- Keeps rain and dust out of a hand opening in the front of an outdoor robot, to IP54.
- Datum: the door's vertical centre line, and height above ground.
- Opening in the flat front wall: 130 × 56 mm with 12 mm corners, centred at height 230.
- Door: flat, 196 mm wide, from height 180 to 272; upper corners 36 mm in radius, lower ones 3 mm.
- Three screws hold the door, at (0, 189), (−78, 250) and (78, 250). Each passes through a spacer 8 mm across and 2 mm high, which sets the gap. They are M4 and go through the wall into open clinch nuts, with medium thread locker, which also seals the threads.
- The door comes off now and then for service; the seal should stay on the wall.
- Needed: 60 a year.

The spacers fix a 2 mm gap, so the seal only has to be thicker than that, soft, and closed-cell, since open cells would let water soak through. Foam 3 mm thick is squeezed by a third, and the spacers stop the screws from crushing it further.

It is cut from sheet as one closed ring, with no joint to leak, and bonded to the wall. A moulded seal would need a tool that 60 a year wouldn't repay.

The outside follows the door 1 mm inside its edge, so no foam shows. The inside follows the opening. The three holes are 8.5 mm, which lets the foam spread round the spacers without riding up on them. At least 8.7 mm of foam is left between each screw and the opening, so water that creeps in under a screw's head and spreads behind the door still meets the seal. The foam can't stop water that follows the thread through the wall: the thread locker does that, and must be renewed each time the door has been off.

The model, in CadQuery:

```python
"""Door gasket."""

import cadquery as cq

DOOR_Y = 98
DOOR_Z = (180, 272)
DOOR_R = 36
DOOR_SCREWS = [(0, 189), (-78, 250), (78, 250)]
HAND_HOLE, DOOR_GASKET_T, DOOR_SPACER = (130, 56, 12), 3, (8, 2)

HAND_HOLE_Z = sum(DOOR_Z) / 2 + 4


def door_plate(t, inset, hole):
    return (
        cq.Workplane("XY", origin=(0, sum(DOOR_Z) / 2, 0))
        .rect(2 * (DOOR_Y - inset), DOOR_Z[1] - DOOR_Z[0] - 2 * inset)
        .extrude(t)
        .edges("|Z and >Y")
        .fillet(DOOR_R - inset)
        .edges("|Z and <Y")
        .fillet(3)
        .faces(">Z")
        .workplane(origin=(0, 0, 0))
        .pushPoints(DOOR_SCREWS)
        .hole(hole)
    )


def make_door_gasket():
    """Closed-cell foam; the door squeezes it by a third, down to its spacers.
    Drawn flat: x runs across from the door's centre line, y is the height above ground, and z = 0 lies on the wall."""
    width, height, radius = HAND_HOLE
    blank = door_plate(DOOR_GASKET_T, 1, DOOR_SPACER[0] + 0.5)
    window = (
        cq.Workplane("XY", origin=(0, HAND_HOLE_Z, 0))
        .rect(width, height)
        .extrude(DOOR_GASKET_T)
        .edges("|Z")
        .fillet(radius)
    )
    return blank.cut(window)


result = make_door_gasket()
```
